A small motor tilts a survey drone's camera from the horizon to straight down. This piece carries the camera on the motor.

Datum: the camera body's centre, on the tilt axis, which runs from side to side.

- Camera: 48 mm long, 60 mm wide, 46 mm high, 140 g. Its sole has two M3 threads, 6 mm deep, 9 mm to each side of the centre.
- Motor: its flat turning face, 35 mm across, is square to the axis and 35 mm to the right of the datum. It has two M3 threads, 5 mm deep, 9 mm ahead of and behind the axis.
- The camera's left side holds its plugs, and stays free.
- The lens, at the front, and its view stay clear.
- Allow for 10 g in a hard landing. Motor torque is at most 0.07 N m.
- One for each aircraft, 60 a year.

The camera is held below and the motor sits to its right, so the simplest shape is an L: a wall and a floor, both 5 mm thick and 30 mm wide. It leaves the front and the left side open.

The wall exactly fills the 5 mm between camera and motor. Its two 3.4 mm holes are counterbored 3 mm deep on the camera's side, so the screw heads sit below the surface and the camera lies flat. The floor's top lies 23 mm below the tilt axis, half the camera's height, which keeps the camera's centre on the axis. The floor has two plain holes for the sole's screws. Its free corners are rounded, and so is the wall's top.

In a 10 g landing, 14 N acting 30 mm from the wall bends the corner by 412 N mm, or about 3 MPa. Sintered PA12 takes that easily and is light. The piece is printed on its edge, so the whole L lies within each layer, and bending doesn't pull layers apart.

The model, in build123d:

```python
"""Camera cradle."""

import math
from build123d import *

M3_CLEAR = 3.4
CAMERA = (48, 60, 46)
CRADLE_T = 5
TILT_SCREW = 9
CUT = Mode.SUBTRACT


def level(z):
    return Plane.XY.offset(z)


def polar(r, angles, x=0):
    return [(x + r * math.cos(math.radians(a)), r * math.sin(math.radians(a))) for a in angles]


def outline(corners, inset=0):
    """A face through corners (x, y) or (x, y, radius), drawn smaller by inset all round."""
    points = [Vector(c[0], c[1]) for c in corners]
    hand = math.copysign(1, sum(a.cross(b).Z for a, b in zip(points, points[1:] + points[:1])))
    runs = []
    for k, corner in enumerate(corners):
        a, b = (points[k] - points[k - 1]).normalized(), (points[(k + 1) % len(points)] - points[k]).normalized()
        turn = math.atan2(a.cross(b).Z, a.dot(b))
        p = points[k] + Vector(-a.Y - b.Y, a.X + b.X) * (hand * inset / (1 + a.dot(b)))
        if len(corner) == 2:
            runs.append([p])
            continue
        r = max(corner[2] - inset * math.copysign(1, turn * hand), 1)
        leg = r * math.tan(abs(turn) / 2)
        runs.append([p - a * leg, p + (b - a).normalized() * (math.hypot(r, leg) - r), p + b * leg])
    edges = []
    for run, following in zip(runs, runs[1:] + runs[:1]):
        edges += [Edge.make_three_point_arc(*run)] if len(run) == 3 else []
        edges.append(Edge.make_line(run[-1], following[0]))
    return Face(Wire(edges))


def prism(plane, corners, amount, both=False, mode=Mode.ADD):
    with BuildSketch(plane) as sketch:
        add(outline(corners))
    extrude(sketch.sketch, amount, dir=plane.z_dir, both=both, mode=mode)


def bosses(plane, spots, d, amount, both=False, mode=Mode.ADD):
    with BuildSketch(plane) as sketch:
        with Locations(*spots):
            Circle(d / 2)
    extrude(sketch.sketch, amount, both=both, mode=mode)


def holes(plane, spots, d, amount, both=False):
    bosses(plane, spots, d, amount, both, CUT)


face, floor = Plane.XZ.offset(CAMERA[1] / 2), level(-CAMERA[2] / 2)
with BuildPart() as cradle:
    prism(face, [(-15, -CAMERA[2] / 2 - CRADLE_T), (15, -CAMERA[2] / 2 - CRADLE_T), (15, 15, 14), (-15, 15, 14)], CRADLE_T)
    prism(floor, [(-15, -CAMERA[1] / 2), (15, -CAMERA[1] / 2), (15, 18, 8), (-15, 18, 8)], -CRADLE_T)
    holes(face, polar(TILT_SCREW, (0, 180)), M3_CLEAR, CRADLE_T)
    holes(face, polar(TILT_SCREW, (0, 180)), 6.6, CRADLE_T - 2)
    holes(floor, polar(TILT_SCREW, (90, 270)), M3_CLEAR, -CRADLE_T)

result = cradle.part
```
